This part closes the front of the carrier's chassis, and nearly everything at the nose hangs on it. Positions are from the centreline (x) and the floor (z), in mm.

- Rail ends, 38.1 × 63.5, behind it at x ±376, z 199.5 and 361.9
- Deck on top at z 393.65; side panels' stiffeners at x ±395; ground clearance 35
- Scanner and its bracket, 115 wide, pass through, z 105 to 265; bracket's M5 at ±80, z 185 and 238
- Bumper springs, 21 diameter, pass through at ±355, z 64; their guide blocks take M6 20 either side
- Guide sensor bracket: M5 at ±55, z 80
- Nose: M6 screws from behind at ±335, z 250 and 370
- Panel leads pass at x 85 to 246 each side, z 295 to 361
- Cable ties: M4 at ±312, z 230

The bumper bottoms against its front face at z 102 with 250 N. Sixty a year.

Everything lies in one plane, so this is a flat laser-cut plate, S235, 6.35 mm thick. That gives the M6 threads about one diameter of engagement without nuts behind.

The outline is 790.1 × 351.7 mm. It starts 42 mm above the floor, which leaves 10 mm of plate under the spring holes, and ends flush under the deck.

The scanner opening is 124 × 174 mm, 4.5 mm clear on each side of the bracket. The spring holes are 24 mm, 1.5 mm clear all round. Two windows of 190 × 80 mm pass the panel leads, with 12 mm corners that a rubber edge trim can follow. Two more openings, 180 × 100 mm, take out 1.8 kg where nothing is fixed. They leave plate at x 62 to 120 and outside 300, where the bumper's rear edge lands.

The nose holes are plain 6.6 mm clearance; the other fixings are tapped.

The part in FreeCAD (millimetres):

```python
"""Front bulkhead, drawn lying flat: x from the centreline, y is the height above the floor (the brief's z), and z runs forward from the face on the rail ends."""

import math
import FreeCAD as App
import Part
from FreeCAD import Vector

WIDTH = 800
HEIGHT = 400
SIDES = (1, -1)  # left, right
SKIN = 1.9
SHEET = 3.04
PLATE = 6.35
CLEAR = {3: 3.4, 4: 4.5, 5: 5.5, 6: 6.6, 8: 9, 10: 11}  # clearance holes, ISO 273 medium
NOTCH_Z = 272
NOSE_FIXINGS = [(s * 335, z) for s in SIDES for z in (250, 370)]
GUIDE_X = 355
GUIDE_Z = 64
BLOCK_SCREW_X = 20
SIDE_X = WIDTH / 2 - SKIN - SHEET
DECK_Z = HEIGHT - PLATE
BULKHEAD_Z = 42
CABLE_WINDOW, CABLE_WINDOW_R, CABLE_WINDOW_AT = (190, 80), 12, (175, 330)
LIGHT_WINDOW, LIGHT_WINDOW_AT = (180, 100), (210, 140)
SCANNER_WINDOW_W, SCANNER_WINDOW_Z = 124, 98
GUIDE_HOLE = 24
SCANNER_SCREWS = [(s * 36, z) for s in SIDES for z in (185, 238)]
HAT_SCREW_X = 80
SENSOR_FIXING_X = 55
SENSOR_FIXING_Z = 80
FRONT_TIES = [(s * 312, 230) for s in SIDES]
OVERCUT = 1  # cutters run past both faces of the plate


def holes(points, diameter):
    """Cutters for round holes through the plate."""
    return [Part.makeCylinder(diameter / 2, PLATE + 2 * OVERCUT, Vector(x, y, -OVERCUT)) for x, y in points]


def rounded_block(width, height, radius, x, y, overcut=0):
    """Block through the plate's thickness, centred on x, y, with its upright edges rounded."""
    corner = Vector(x - width / 2, y - height / 2, -overcut)
    block = Part.makeBox(width, height, PLATE + 2 * overcut, corner)
    return block.makeFillet(radius, [e for e in block.Edges if e.BoundBox.ZLength > PLATE / 2])


BLOCK_SCREWS = [(s * GUIDE_X + e * BLOCK_SCREW_X, GUIDE_Z) for s in SIDES for e in SIDES]
SENSOR_FIXINGS = [(s * SENSOR_FIXING_X, SENSOR_FIXING_Z) for s in SIDES]
HAT_SCREWS = [(math.copysign(HAT_SCREW_X, x), z) for x, z in SCANNER_SCREWS]

bulkhead = rounded_block(2 * SIDE_X, DECK_Z - BULKHEAD_Z, 3, 0, (BULKHEAD_Z + DECK_Z) / 2)

cutters = holes(SENSOR_FIXINGS + HAT_SCREWS, 5)  # M5
for s in SIDES:
    cutters.append(rounded_block(*LIGHT_WINDOW, 20, s * LIGHT_WINDOW_AT[0], LIGHT_WINDOW_AT[1], OVERCUT))
    cutters.append(rounded_block(*CABLE_WINDOW, CABLE_WINDOW_R, s * CABLE_WINDOW_AT[0], CABLE_WINDOW_AT[1], OVERCUT))
cutters.append(rounded_block(SCANNER_WINDOW_W, NOTCH_Z - SCANNER_WINDOW_Z, 6, 0, (SCANNER_WINDOW_Z + NOTCH_Z) / 2, OVERCUT))
cutters += holes([(s * GUIDE_X, GUIDE_Z) for s in SIDES], GUIDE_HOLE)
cutters += holes(NOSE_FIXINGS, CLEAR[6])
cutters += holes(BLOCK_SCREWS, 6)  # M6
cutters += holes(FRONT_TIES, 4)  # M4

result = bulkhead.cut(cutters)
Part.show(result)
```
